This is the outer body of a toy car that flies on four rotors inside it. Positions are in mm from the floor midway between the axles, with the nose toward -y.

- Rotors: 40 mm discs at x ±21, y -63.5 and 35.5, turning between z 38 and 42.4. They draw air from above.
- Tyres: 40 mm across, centred at x ±47.5, y ±42.5, z 20.
- The frame offers four 3 mm seats at z 19, at (±18, -93) and (±37.5, 59), each with a 1.6 mm hole open from below.
- A deck with its top at z 41.8 can carry load at (±36, -3.5).
- Lamps look out at x ±32.8, near z 36 in the nose and z 27 in the tail.
- Loads: 20 N down on the roof's side above the deck's load points; 8 N down on the bonnet.
- Room: 200 × 115 × 75 mm. Lightness matters; there is no paint line.
- 100,000 a year.

The body has to let air in and keep hands' forces off the blades, at little mass. I mould it in PP, coloured through, with a 0.7 mm wall. Four slides form the openings in sides, nose and tail; the cavity forms the lattice on top.

Bars alone would bend toward the rotors, so the bonnet's bars get ribs that reach 3 mm below the surface. They still stand about 8 mm above the propellers. The roof's bars are 2.2 mm deep.

For the 20 N, a 2.6 mm post hangs behind each front window pillar and stands on the deck. A web ties it to the wall. Four more posts, 2.8 mm at the foot, stand in the frame's seats and take 1.4 mm tapping screws from below.

The arches flare outward and leave 3.2 mm over the tyres. Nose holes and tail notches show the lamps.

The part in build123d (millimetres):

```python
"""Shell."""

import functools
from math import cos, hypot, radians, sin, sqrt, tan
from build123d import *

TYRE_D = 40
WHEELBASE = 85
AXLE_Y, AXLE_Z = WHEELBASE / 2, TYRE_D / 2
SIDES = (1, -1)  # left, right
DRAFT = 0.6
SCREW_L = 4
PILOT_D = 1.1
WALL = 0.7
SILL, CREASE, BELT = 17.5, 40.7, 43.4
TAIL_R, TAIL_CORNER = 400, 4.5
PLANS = [(SILL, 44.1, -101.2, 70, 12, 72.3), (CREASE, 43.8, -100.9, 70, 12, 72), (47, 41.8, -96.8, 62, 9.5, 71.6), (70, 34.5, -90.5, 52, 4.5, 70.6)]
BONNET, WINDSCREEN, ROOF, REAR_WINDOW = (-48, 55.3, 3.3, 330), (-16.5, 66.9, 20.3, 150), (0, 66.7, -0.6, 155), (43, 66.3, -35.5, 180)
EDGE_R = 1.2
ARCH = [(47.7, 24.1), (45.3, 25.4), (45, 26.1), (44.2, 26.8), (39, 27.3)]
ARCH_ROOM = [(49, 23.1), (47.1, 23.3), (44.6, 24.8), (43.3, 26), (37, 26.6)]
SIDE_WINDOWS = [[(39, 59.5), (22.6, 59.5), (22.6, 47.8), (42.8, 47.8)], [(18.6, 59.5), (-1.6, 59.5), (-1.6, 47.8), (18.6, 47.8)],
                [(-5.4, 59.5), (-14.5, 59.5), (-37.2, 50.8), (-35.6, 47.8), (-5.4, 47.8)]]
DOOR_Y, DOOR_PITCH, DOOR_W, DOOR_Z = -1.3, 12, 6.2, (23.6, 44.8)
CORNER_HOLE, CORNER_HOLE_R = [(-76.6, 27.2), (-76.6, 46.2), (-84.8, 46.2), (-88, 40), (-88, 27.2)], 3.6
NOSE_SLOT = (0, 36.2, 10, 20.4, 4.8)  # x, z, width, height, radius
LAMP_HOLE = (32.8, 38.6, 4.8, 10, 1.8)
LAMP_FIELD, LAMP_DEPTH = [(19.3, 41.6), (22.4, 34.8), (42, 29.2), (42, 41.6)], 0.6
TAIL_NOTCH, TAIL_SILL = (23, 26, 31, 5), 22  # x, width, top, radius
TAIL_VENT = (17, 38.3, 31, 7.5, 2)  # x, z, width, height, radius
BONNET_CELLS = [[(-15.6, -50.6), (0, -52), (15.6, -50.6), (14.6, -62.6), (0, -63.7), (-14.6, -62.6)],
                [(-14.4, -65.2), (0, -66.3), (14.4, -65.2), (12.8, -77), (0, -78.2), (-12.8, -77)],
                [(-12.4, -79.6), (0, -80.8), (12.4, -79.6), (10.8, -90.4), (0, -91.4), (-10.8, -90.4)]]
WING_CELLS = [[(20.6, -48.4), (36, -45.4), (35.8, -54.8), (19.4, -60)], [(19.1, -62.6), (35.7, -57.3), (35.4, -68.2), (17.4, -75.3)],
              [(17, -77.9), (35.3, -70.8), (34.8, -81.4), (15.2, -89.4)]]
SCREEN_CELLS = [[(-11.8, -22.6), (11.8, -22.6), (15.6, -46), (0, -47.6), (-15.6, -46)], [(14, -22.4), (33.4, -20.2), (36.4, -42), (18, -45.4)]]
BONNET_DEPTH = 3  # to the foot of the ribs under the bars
BONNET_RIBS = [[(0, -49.8), (15.6, -48.3), (19.4, -46.9), (41, -42.7)], [(0, -65), (14.5, -63.9), (19.2, -61.3), (41, -54.4)],
               [(0, -79.5), (12.6, -78.3), (17.2, -76.6), (41, -67.2)], [(18.2, -47.3), (16.9, -62.5), (14.9, -77.4), (12.4, -95)]]
BONNET_RIDGES = [((17.9, -44.6), (13.4, -87), 7, 0.6), ((37.9, -39.5), (36.9, -81), 4, 0.6)]  # cowl end, nose end, diameter, height at the cowl
REAR_CELLS = [[(-12, 45), (12, 45), (12, 68), (-12, 68)], [(14, 45), (32, 44), (35.6, 64), (14, 67.8)]]
ROOF_X, ROOF_YS, ROOF_BAR, ROOF_RAIL_X, ROOF_DEPTH = 33, (-14.4, 12.6, 39.6), 1.3, 7.4, 2.2
COLLAR = (-16.6, 17.4, 13.4, 4, 1.2)  # y, width, length, radius, wall
COLLAR_TOP, COLLAR_DEPTH, HEIGHT = (-10, 67.4, 6, 155), 2.8, 67.3
SHELL_POSTS, POST_D, POST_Z = [(18, -93), (37.5, 59)], 2.8, 19  # screwed to the frame
PILLAR_POST = (36, -3.5)  # stands on the deck
RAIL_TOP = 41
DECK_T = 0.8
DECK_Z = RAIL_TOP + DECK_T


def outline(points, radius=0):
    """A polygon as a face, with round corners."""
    face = Face(Wire.make_polygon([(*p, 0) for p in points]))
    face = face if face.normal_at().Z > 0 else -face
    return face.fillet_2d(radius, face.vertices()) if radius else face


def flipped(points, side=-1):
    return [(side * x, y) for x, y in points]


def rect(x0, x1, y0, y1):
    return [(x0, y0), (x1, y0), (x1, y1), (x0, y1)]


def slot(u, v, width, height, radius):
    return outline(rect(u - width / 2, u + width / 2, v - height / 2, v + height / 2), radius)


def bar(a, b, width):
    """The corners of a straight bar from a to b."""
    k = width / 2 / hypot(b[0] - a[0], b[1] - a[1])
    u, v = (a[1] - b[1]) * k, (b[0] - a[0]) * k
    return [(a[0] - u, a[1] - v), (b[0] - u, b[1] - v), (b[0] + u, b[1] + v), (a[0] + u, a[1] + v)]


def toward(a, b, distance):
    """The point that far from a on the way to b."""
    k = distance / hypot(b[0] - a[0], b[1] - a[1])
    return a[0] + (b[0] - a[0]) * k, a[1] + (b[1] - a[1]) * k


def prism(face, plane, start, end):
    """A flat outline laid on a plane and drawn along its normal."""
    return Solid.extrude(plane.offset(start) * face, plane.z_dir * (end - start))


def block(x0, x1, y0, y1, z0, z1):
    return Solid.make_box(abs(x1 - x0), abs(y1 - y0), abs(z1 - z0), Plane((min(x0, x1), min(y0, y1), min(z0, z1))))


def rod(start, end, d):
    way = Vector(end) - Vector(start)
    return Solid.make_cylinder(d / 2, way.length, Plane(start, z_dir=way))


def post(x, y, z0, z1, d, draft=DRAFT):
    """A round pin of diameter d at z0 that narrows toward z1 (widens, with a negative draft)."""
    return Solid.make_cone(d / 2, d / 2 - abs(z1 - z0) * tan(radians(draft)), abs(z1 - z0), Plane((x, y, z0), x_dir=(0.6, 0.8, 0), z_dir=(0, 0, z1 - z0)))


def tapered(points, z0, z1, draft=DRAFT):
    """A polygon at z0 whose sides lean in toward z1 (out, with a negative draft)."""
    inset, corners, far = abs(z1 - z0) * tan(radians(draft)), [Vector(*p) for p in points], []
    hand = 1 if sum(a.cross(b).Z for a, b in zip(corners, corners[1:] + corners[:1])) > 0 else -1
    for k, p in enumerate(corners):
        m, n = (Vector(0, 0, hand).cross(e.normalized()) for e in (p - corners[k - 1], corners[(k + 1) % len(corners)] - p))
        far.append(p + (m + n) * (inset / (1 + m.dot(n))) + Vector(0, 0, z1))
    near = [p + Vector(0, 0, z0) for p in corners]
    walls = [[near[k - 1], near[k], far[k], far[k - 1]] for k in range(len(near))]
    return Solid(Shell([Face(Wire.make_polygon(ring)) for ring in (near, far, *walls)])).fix()


def both(*shapes):
    """Left-hand features and their right-hand twins."""
    return [*shapes, *(s.mirror(Plane.YZ) for s in shapes)]


def pilot_hole(x, y, z, way):
    """The cored hole for a tapping screw, with its lead-in, from a face at z."""
    return post(x, y, z, z + way * SCREW_L, PILOT_D + 0.05).fuse(post(x, y, z, z + way * 0.3, PILOT_D + 0.4, 40))


def plan(z, half, nose, nose_r, corner_r, tail, inset=0):
    """One plan outline of the body: bowed nose and tail, round corners, straight sides."""
    ends = []
    for way, tip, bow, corner in ((-1, nose, nose_r, corner_r), (1, tail, TAIL_R, TAIL_CORNER)):
        centre = Vector(0, tip - way * bow, z)
        knee = centre + Vector(half - corner, way * sqrt((bow - corner) ** 2 - (half - corner) ** 2))
        out, r = (knee - centre).normalized(), corner - inset
        ends.append([Vector(0, tip - way * inset, z), knee + out * r, knee + (out + Vector(1, 0)).normalized() * r, knee + Vector(r, 0)])
    edges = [Edge.make_three_point_arc(Vector(-b.X, b.Y, z), a, b) for a, b, _, _ in ends]
    for side in SIDES:
        front, rear = ([Vector(side * p.X, p.Y, z) for p in end[1:]] for end in ends)
        edges += [Edge.make_three_point_arc(*front), Edge.make_line(front[2], rear[2]), Edge.make_three_point_arc(*rear)]
    return Wire([edges[k] for k in (0, 2, 3, 4, 1, 7, 6, 5)])


@functools.cache
def hull(inset=0):
    """The sides, nose and tail, or a room that far inside them."""
    (_, *sill), *leaning = PLANS
    return Solid.make_loft([plan(SILL - inset, *sill, inset), *(plan(*row, inset * 1.1) for row in leaning)], ruled=True)


def crown(y, z, slope, radius, inset=0):
    """All that lies under a crowned top face."""
    along, up = Vector(0, cos(radians(slope)), sin(radians(slope))), Vector(0, -sin(radians(slope)), cos(radians(slope)))
    return Solid.make_cylinder(radius - inset, 500, Plane(Vector(0, y, z) - up * radius - along * 250, x_dir=-up, z_dir=along))


@functools.cache
def skin(inset=0):
    """The closed car body, or a room that far inside it."""
    cabin = block(-50, 50, -110, 80, 10, 75) & crown(*ROOF, inset) & crown(*WINDSCREEN, inset) & crown(*REAR_WINDOW, inset)
    bonnet = block(-50, 50, -110, 0, 10, 75) & crown(*BONNET, inset)
    return ((cabin + bonnet) & hull(inset)).solid()


def arches(profile, bottom):
    """The four wheel arches as full solids: a half round over the axle, with straight legs."""
    def ring(x, y, r):
        legs = Wire.make_polygon([(x, y + r, AXLE_Z), (x, y + r, bottom), (x, y - r, bottom), (x, y - r, AXLE_Z)], close=False)
        return Wire([Edge.make_three_point_arc((x, y - r, AXLE_Z), (x, y, AXLE_Z + r), (x, y + r, AXLE_Z)), *legs.edges()])
    return both(*(Solid.make_loft([ring(x, y, r) for x, r in profile], ruled=True) for y in (-AXLE_Y, AXLE_Y)))


def side_openings(end):
    """The left windows, door slots and corner opening, drawn out to x = end. The slots stop short of the pillar's post."""
    low, high = DOOR_Z
    doors = [slot(DOOR_Y + k * DOOR_PITCH, high, DOOR_W, 2 * (high - low), DOOR_W / 2 - 0.1) & outline(rect(-30, 30, 0, high)) for k in (-1, 0, 1)]
    windows = [*(outline(w, 1.5) for w in SIDE_WINDOWS), outline(CORNER_HOLE, CORNER_HOLE_R)]
    return [*(prism(w, Plane.YZ, 35, end) for w in windows), *(prism(d.face(), Plane.YZ, 39, end) for d in doors)]


def nose_openings():
    """The middle slot and the two lamp holes, in x and z."""
    return [slot(*NOSE_SLOT), *(slot(side * LAMP_HOLE[0], *LAMP_HOLE[1:]) for side in SIDES)]


def tail_openings():
    """Two notches that show the tail lights, with a raised sill between them and a vent over each, in x and z."""
    x, width, top, radius = TAIL_NOTCH
    notches = outline(rect(-x, x, 10, TAIL_SILL)) + [slot(side * x, SILL, width, 2 * (top - SILL), radius) for side in SIDES]
    return [notches.face(), *(slot(side * TAIL_VENT[0], *TAIL_VENT[1:]) for side in SIDES)]


def top_openings():
    """The cells of bonnet, windscreen, roof and rear window, in plan."""
    y, width, length, radius, _ = COLLAR
    front, middle, rear = ROOF_YS
    bars = [bar((side * (ROOF_X + 1.5), a), (-side * (ROOF_X + 1.5), b), ROOF_BAR) for side in SIDES for a, b in ((front, middle), (middle, rear))]
    bars += [bar((side * ROOF_RAIL_X, front - 1), (side * ROOF_RAIL_X, rear + 1), ROOF_BAR) for side in SIDES]
    roof = outline(rect(-ROOF_X, ROOF_X, front, rear)) - [outline(b) for b in bars] - slot(0, y, width - 0.4, length - 0.4, radius)
    pairs = [flipped(c, side) for c in (*WING_CELLS, SCREEN_CELLS[1], REAR_CELLS[1]) for side in SIDES]
    return [*(f for f in roof.faces() if f.area > 15), *(outline(c, 1.2) for c in (*BONNET_CELLS, SCREEN_CELLS[0], REAR_CELLS[0], *pairs))]


def lamp_fields(grow=0):
    (x0, z0), (x1, z1), (x2, z2), (x3, z3) = LAMP_FIELD
    field = [(x0 - 3.3 * grow, z0 + 5 * grow), (x1 - grow, z1 - grow), (x2, z2 - grow), (x3, z3 + 5 * grow)]
    return [prism(outline(flipped(field, side)), Plane.XZ, 80, 105) for side in SIDES]


def lamp_floor(inset=0):
    """The upright face at the bottom of the lamp fields, run on up into the leaning nose."""
    (_, *sill), (_, *crease) = PLANS[:2]
    return Solid.make_loft([plan(SILL, *sill, LAMP_DEPTH + inset), plan(CREASE + 6, *crease, LAMP_DEPTH + inset + 0.1)], ruled=True)


def shell_posts():
    """The posts that hang in the shell, each tied to the nearest wall by a web."""
    nose, tail = SHELL_POSTS
    posts = []
    for (x, y), foot, d, web, (u, v) in ((nose, POST_Z, POST_D, POST_Z + 1.2, (2, -9)), (tail, POST_Z, POST_D, 42, (9, 0)), (PILLAR_POST, DECK_Z, POST_D - 0.2, 48, (9, 0))):
        posts.append(post(x, y, foot, 68, d, -DRAFT) + tapered(bar((x, y), (x + u, y + v), WALL), web, 68, -DRAFT))
    return both(*posts)


def bonnet_ribs():
    """A rib under each of the bonnet's bars, so that a thumb can't push them into the blades."""
    runs = [(a, b) for line in BONNET_RIBS for side in SIDES for a, b in zip(flipped(line, side), flipped(line, side)[1:])]
    first, *rest = (outline(bar(toward(a, b, -0.2), toward(b, a, -0.2), WALL)) for a, b in runs)
    return prism((first + rest).face(), Plane.XY, BELT, 60) - crown(*BONNET, BONNET_DEPTH)


def bonnet_ridges():
    """Raised lines on the two lengthwise bars and on the wings, which run out toward the nose."""
    y0, z0, slope, radius = BONNET
    sunk = lambda x, y, depth: (x, y, z0 + (y - y0) * tan(radians(slope)) - radius + sqrt(radius ** 2 - x ** 2) - depth)
    return both(*(rod(sunk(*cowl, d / 2 - height), sunk(*nose, d / 2 + 0.05), d) for cowl, nose, d, height in BONNET_RIDGES))


@functools.cache
def make_shell():
    lean = (PLANS[1][1] - PLANS[2][1]) / (PLANS[2][0] - CREASE)
    belt_x = PLANS[1][1] - (BELT - CREASE) * lean
    belt_line = rod((belt_x - 0.85, 10 - AXLE_Y, BELT - 0.3), (belt_x - 0.85, 63.5, BELT - 0.3), 2.5) & block(belt_x - 0.6, 50, -50, 70, 0, 50)
    # the room inside, less what hangs in it: deep roof bars, the bonnet's ribs, a backing for the lamp fields, posts
    roof_bars = block(-ROOF_X - 0.8, ROOF_X + 0.8, ROOF_YS[0] - 0.8, ROOF_YS[2] + 0.8, 55, 70) - crown(*ROOF, ROOF_DEPTH)
    backings = [pad - lamp_floor(WALL) for pad in lamp_fields(WALL)]
    room = skin(WALL) + arches(ARCH_ROOM, SILL - 1) - roof_bars - backings - shell_posts() - bonnet_ribs()
    y, width, length, radius, wall = COLLAR
    collar = prism(slot(0, y, width, length, radius), Plane.XY, 55, HEIGHT) & crown(*COLLAR_TOP) - crown(*COLLAR_TOP, COLLAR_DEPTH)
    cuts = [*both(*side_openings(50)), *(prism(f, Plane.XZ, 85, 105) for f in nose_openings()), *(prism(f, Plane.XZ, -75, -65) for f in tail_openings())]
    recesses = [field - lamp_floor() for field in lamp_fields()]
    flares, cells = arches(ARCH, SILL), [prism(f, Plane.XY, 42.5, 70) for f in top_openings()]
    with BuildPart() as shell:
        add(skin())
        crowned = [f for f in shell.faces() if f.geom_type == GeomType.CYLINDER and f.center().Z > 50]
        fillet([e for e in shell.edges() if sum(any(e.is_same(g) for g in f.edges()) for f in crowned) == 1], EDGE_R)
        add([*flares, *both(belt_line), *bonnet_ridges()])
        add(room, mode=Mode.SUBTRACT)
        add(recesses, mode=Mode.SUBTRACT)
        add([*cells, *cuts], mode=Mode.SUBTRACT)
        add(collar)
        add(prism(slot(0, y, width - 2 * wall, length - 2 * wall, radius - wall), Plane.XY, 55, 70), mode=Mode.SUBTRACT)
        add(both(*(pilot_hole(x, y, POST_Z, 1) for x, y in SHELL_POSTS)), mode=Mode.SUBTRACT)
    return shell.part


result = make_shell()
```
